The ratings of a servo motor have to be readable on its side for years, in a workshop with dust and water jets. The side is painted aluminium, 127 mm long and 55 mm high, with 2 mm edge radii. Measured from its front lower corner, screw pockets cut into both front corners up to 25 mm along, and a second label starts at 84 mm. A 3 mm pin is pressed flush into the side at 36 mm along and 27.5 mm up, and should be hidden and shielded from water. The motor's skin gets hot in use. One label goes on each of 600 motors a year.

Between the pockets and the next label there are 59 mm, and the flat is 51 mm high. A label of 53 x 41 mm fills most of that and still covers the pin with margin when it is stuck on by hand.

I use self-adhesive PET film, 0.1 mm thick. Paper would soak and lift under water jets, and an engraved plate held by screws or rivets would need holes in a wall that has to stay tight. The film is thin enough to add almost nothing to the motor's width.

It is laser-cut, so a change of size needs no new tool at 600 a year. The corners have a 0.5 mm radius, since a sharp corner is the first place to peel.

The part in OpenSCAD (millimetres):

```openscad
// Rating label. The origin is the middle of its sticky back, not the corner of the motor's side; z points away from the motor.

$fn = 96;

label_t = 0.1;
rating_label = [53, 41];
corner_r = 0.5;

module label_outline(size) {
    offset(r = corner_r)
        offset(delta = -corner_r)
            square(size, center = true);
}

linear_extrude(height = label_t)
    label_outline(rating_label);
```
